- Takes the rotor's torque into a 9:1 planetary stage, and holds the rotor along the axis. Heights run from the rotor's back.
- Three planets: 48 teeth, module 0.3, 20°, shift +0.217, 9.5 mm from the axis, from 11.05 to 20.05. The fixed ring has 112 teeth.
- Rotor hub: a serrated hole with 14 gaps, 4.0 to 4.8 mm across, from 2.5 to 10.4. A bearing sits on the hub up to 6.5 and mustn't be swollen by a tight fit.
- Front bearing, 4 mm bore, from 20.8 to 24.3, with a 4 x 0.4 circlip (DIN 471) in front.
- Stay below 26.5, where the customer's link begins.
- 3.43 N m at stall, briefly; 1.09 rated; gear losses add about 5 %. Up to 3,096 rpm.
- We have a module 0.3 hob. 1,500 a year.

For 9:1 against 112 teeth the sun has 14. A shift of +0.5 thickens them, yet the root circle is only 3.75 mm and bears 16 × 3,430 / (π × 3.75³) = 331 MPa at stall, before gear losses. I estimate the worst flank pressure at 1,500 MPa rated and 2,400 at stall. That is the limit of case-hardened 16MnCr5, so there is no margin.

The teeth run from end to end, which lets the hob pass straight through. The ends are then ground between centres. The centre holes for that are 60° cones, 1.4 mm at the mouth, with a 0.6 mm pilot to 1.5 mm deep. In plain 90° cones, 0.7 mm deep, a 60° centre would stand on its point. The nose becomes a 3.994 mm journal with a circlip groove, and the shoulder behind it meets the bearing.

The tail keeps its teeth as a serration. It is 4.83 mm across and tight only from 7.4 to 10.4, above the hub's bearing; below that it is a 4.78 mm pilot, bedded in compound.

Under load the sun winds up, so its teeth thin by 0.016 mm toward the driven end.

The model, in build123d:

```python
"""Sun."""

import math
from build123d import *

HEIGHT = 26.5
LEAD_IN = 0.3  # chamfer on seats, spigots and rims
EDGE = 0.2  # broken edge
PRESS = 0.03  # a pressed shaft is so much over its hole
SLIP = 0.02  # the bonded pilot is so much under its hole
NOSE_BEARING = (4, 9, 3.5, 1.4, 7)  # 628/4-2Z, which holds the rotor along the axis
NOSE_SEAT = NOSE_BEARING[0] - 0.006  # g5
MODULE = 0.3
PRESSURE_ANGLE = 20
SUN_TEETH = 14
SUN_SHIFT = 0.5
SUN_THINNING = 0.008
LEAD_RELIEF, LEAD_RELIEF_L = 0.016, 4.5  # the sun's teeth thin by so much more toward the driven end, against its wind-up
TAIL_THINNING = SUN_THINNING + LEAD_RELIEF
SUN_D = 5.08
PLANET_W = RING_W = 9
SHIM_T = 0.2
END_PLAY = 0.1
FLANGE_Z = 20.3  # its underside
RECESS_DEPTH = 2
NOSE_TOP = HEIGHT - RECESS_DEPTH - EDGE
NOSE_Z = NOSE_TOP - NOSE_BEARING[2]
CARRIER_TOP = FLANGE_Z - PLANET_W - 2 * SHIM_T - END_PLAY
PLANET_Z = CARRIER_TOP + SHIM_T + END_PLAY / 2
HUB_TOP = 10.4
GRIP_Z = 7.4
SERRATION_D = 4.8
SUN_Z, SUN_TOP = 2.7, 25.7
CENTRE_D, NOSE_CHAMFER = 1.4, 0.2  # centre holes and tip of the sun
CENTRE_PILOT_D, CENTRE_DEPTH = 0.6, 1.5  # the pilot keeps the grinder's centre off its point
CENTRE_CONE = (CENTRE_D - CENTRE_PILOT_D) / 2 / math.tan(math.radians(30))  # depth of the 60 degree cone
CLIP_GROOVE_D = 3.8
CLIP_GROOVE_W = 0.5


def polar(radius, angle, z=None):
    x, y = radius * math.cos(math.radians(angle)), radius * math.sin(math.radians(angle))
    return (x, y) if z is None else (x, y, z)


def half_section(*corners):
    """A turned piece's section in the XZ plane, from (diameter, z) or (diameter, z, chamfer)."""
    with BuildSketch(Plane.XZ) as section:
        Polygon(*[(c[0] / 2, c[1]) for c in corners], align=None)
        for d, z, size in (c for c in corners if len(c) == 3):
            chamfer(section.vertices().sort_by_distance((d / 2, z, 0))[0], size)
    return section.sketch.face()


def tooth_flank(teeth, shift, thinning, low, high, steps=4):
    """An involute flank between two radii: (radius, angle from the tooth's middle)."""
    alpha = math.radians(PRESSURE_ANGLE)
    base = MODULE * teeth / 2 * math.cos(alpha)
    at_base = (math.pi / 2 + 2 * shift * math.tan(alpha) - thinning / MODULE) / teeth + math.tan(alpha) - alpha
    first, last = (math.sqrt(max((r / base) ** 2 - 1, 0)) for r in (low, high))
    rolls = [math.sqrt(first**2 + (last**2 - first**2) * k / steps) for k in range(steps + 1)]
    return [(base * math.hypot(1, t), math.degrees(at_base - t + math.atan(t))) for t in rolls]


def toothed(teeth, flank, root, tip):
    """A gear's outline with a tooth on +x; arcs through the root and tip radii join the flanks."""
    pitch = 360 / teeth
    (low, wide), (high, narrow) = flank[0], flank[-1]
    with BuildLine() as tooth:
        Spline([polar(r, -a) for r, a in flank])
        ThreePointArc(polar(high, -narrow), polar(tip, 0), polar(high, narrow))
        Spline([polar(r, a) for r, a in flank])
        ThreePointArc(polar(low, wide), polar(root, pitch / 2), polar(low, pitch - wide))
    with BuildSketch() as outline:
        make_face([edge.rotate(Axis.Z, k * pitch) for k in range(teeth) for edge in tooth.edges()])
    return outline.sketch.face()


def spur(teeth, shift, tip_d, thinning):
    root = MODULE * (teeth / 2 - 1.25 + shift)
    return toothed(teeth, tooth_flank(teeth, shift, thinning, root + 0.25 * MODULE, tip_d / 2), root, tip_d / 2)


pilot, tail, nose, groove_top = SERRATION_D - SLIP, SERRATION_D + PRESS, NOSE_SEAT, NOSE_TOP + CLIP_GROOVE_W
levels = ((0, TAIL_THINNING), (PLANET_Z, TAIL_THINNING), (PLANET_Z + LEAD_RELIEF_L, SUN_THINNING), (HEIGHT, SUN_THINNING))
with BuildPart() as sun:
    revolve(half_section(
        (0, SUN_Z + CENTRE_DEPTH), (CENTRE_PILOT_D, SUN_Z + CENTRE_DEPTH), (CENTRE_PILOT_D, SUN_Z + CENTRE_CONE), (CENTRE_D, SUN_Z),
        (pilot, SUN_Z, LEAD_IN), (pilot, GRIP_Z - LEAD_IN), (tail, GRIP_Z), (tail, HUB_TOP), (SUN_D, HUB_TOP),
        (SUN_D, NOSE_Z, LEAD_IN), (nose, NOSE_Z), (nose, NOSE_TOP), (CLIP_GROOVE_D, NOSE_TOP), (CLIP_GROOVE_D, groove_top), (nose, groove_top),
        (nose, SUN_TOP, NOSE_CHAMFER), (CENTRE_D, SUN_TOP),
        (CENTRE_PILOT_D, SUN_TOP - CENTRE_CONE), (CENTRE_PILOT_D, SUN_TOP - CENTRE_DEPTH), (0, SUN_TOP - CENTRE_DEPTH)), Axis.Z)
    loft([Pos(0, 0, z) * spur(SUN_TEETH, SUN_SHIFT, SUN_D + 0.05, thinning) for z, thinning in levels], ruled=True, mode=Mode.INTERSECT)  # teeth from end to end

result = sun.part
```
